- Purpose: to carry a balance's pan support down to its weighing cell, and to keep the drying chamber's heat from getting there.
- Datum: the top face of the load arm, on the post's axis.
- Below: one countersunk M3 screw comes up through the arm and reaches 6 mm into the post.
- Above: the support's steel stem, with a 3.94 mm pin 12 mm long under a 7 mm shoulder. The shoulder sits 47 mm above the datum. It lifts out by hand.
- A 1.5 mm cross pin, centred 2 mm below the shoulder, sticks out of the stem to the rear only. It must fix the support's angle.
- The post passes through fixed 12 mm bores and must stay at least 1 mm clear.
- Up to 150 °C at the top, room temperature below; no more than 0.1 W may flow.
- Loads: 200 g in use; at worst 5 N, 38 mm off the axis.

Heat decides the material. PEEK stands 150 °C and conducts about 0.25 W/mK. Between the socket and the screw hole 22 mm of solid 8 mm rod remains, so 0.25 × 50×10⁻⁶ × 125 / 0.022 = 0.07 W flows. Stainless steel would pass more than 4 W.

It is a plain turned rod, 8 × 47 mm, which leaves 2 mm all round in the 12 mm bores. The foot has an M3 thread 7 mm deep in a 10 mm hole.

The socket is 4 mm across and 14 deep. The 12 mm pin therefore never reaches the bottom, and the shoulder carries the load on the post's end face. A chamfered mouth guides the pin in.

One slot, 1.7 wide and 3.2 deep, is milled through the rear wall only, so the cross pin drops in at a single angle.

The model, in OpenSCAD:

```openscad
// Load post. Of plastic, so that under 0.1 W of the chamber's heat reaches the cell.

$fn = 96;
eps = 0.01;

BOSS_Z = 39;
CELL_H = 22;
CELL_PAD = 4;
ARM_Z = BOSS_Z + CELL_H + CELL_PAD;
ARM_T = 4;
POST_D = 8;
POST_TOP = 116;
SOCKET_D = 4;
SOCKET_L = 14;
SLOT_W = 1.7;
SLOT_DEPTH = 3.2;

POST_L = POST_TOP - ARM_Z - ARM_T;
POST_TAP = 7;
POST_DRILL = 10;
POST_CHAMFER = 0.3;
SOCKET_LEAD = 0.5;

module body() {
    r = POST_D / 2;
    c = POST_CHAMFER;
    rotate_extrude()
        polygon([
            [0, 0], [r - c, 0], [r, c],
            [r, POST_L - c], [r - c, POST_L], [0, POST_L]
        ]);
}

module socket() {
    r = SOCKET_D / 2;
    rotate_extrude()
        polygon([
            [0, -SOCKET_L - 1],
            [r - 0.1, -SOCKET_L - 1],
            [r - 0.1, -SOCKET_L],
            [r, -SOCKET_L],
            [r, -SOCKET_LEAD],
            [r + SOCKET_LEAD + eps, eps],
            [0, eps]
        ]);
}

module post() {
    difference() {
        body();
        translate([0, 0, -eps]) {
            cylinder(d = 3, h = POST_TAP + eps);
            cylinder(d = 2.5, h = POST_DRILL + eps);
        }
        translate([0, 0, POST_L]) {
            socket();
            translate([-SLOT_W / 2, 0, -SLOT_DEPTH])
                cube([SLOT_W, POST_D, SLOT_DEPTH + eps]);
        }
    }
}

post();
```
